A sander's dust bag is a sleeve of 1 mm filter cloth, and its far end has to be shut so that fine wood dust stays in while air can still get out. The sleeve's bore is 69 mm wide and 33 mm high, with corner radii of 21 mm at the top and 8 mm at the bottom; the part is sewn to it, sees about 1 kPa from inside, and shouldn't stand out past the sleeve's edge. Plan for 100,000 a year.

The end wall can filter too, so it is the same kind of cloth, 1 mm thick. The pressure pushes on it with only about 2,060 mm² x 0.001 N/mm² = 2 N, so a plain seam will hold it.

A flat panel would have no edge to sew to the sleeve's wall. This one is a shallow cup that fits the bore, 69 x 33 mm outside, with a 10 mm allowance turned in all round. The allowance lies flat against the inside of the sleeve for the needle, and the panel's face finishes level with the sleeve's edge. The cloth is drawn over a former, which gives the edge a 2 mm radius, and is then trimmed, so it arrives at the sewing machine already in shape.

The part in FreeCAD (millimetres):

```python
"""Bag end."""

import FreeCAD as App
import Part
from FreeCAD import Vector

BAG_W = 35.5
BAG_BELOW = 16
BAG_ABOVE = 19
BAG_RADII = (9, 22)
BAG_T = 1
BAG_SEAM = 10


def bag_end_form(inset=0, depth=BAG_SEAM):
    """The outside of the bag's end, or what lies inset under it."""
    grow = -BAG_T - inset
    top = BAG_T - inset
    mid_y = (BAG_ABOVE - BAG_BELOW) / 2
    form = Part.makeBox(
        2 * (BAG_W + grow),
        BAG_ABOVE + BAG_BELOW + 2 * grow,
        depth + top,
        Vector(-BAG_W - grow, -BAG_BELOW - grow, -depth),
    )
    for side, radius in zip((-1, 1), BAG_RADII):
        corners = [
            e for e in form.Edges
            if -depth + 0.01 < e.CenterOfMass.z < top - 0.01
            and side * (e.CenterOfMass.y - mid_y) > 0
        ]
        form = form.makeFillet(radius + grow, corners)
    rim = [e for e in form.Edges if e.CenterOfMass.z > top - 0.01]
    return form.makeFillet(2 * BAG_T - inset, rim)


# The panel that shuts the sleeve; its seam allowance is turned in all round and sewn to the sleeve's wall
result = bag_end_form().cut(bag_end_form(BAG_T))
Part.show(result)
```
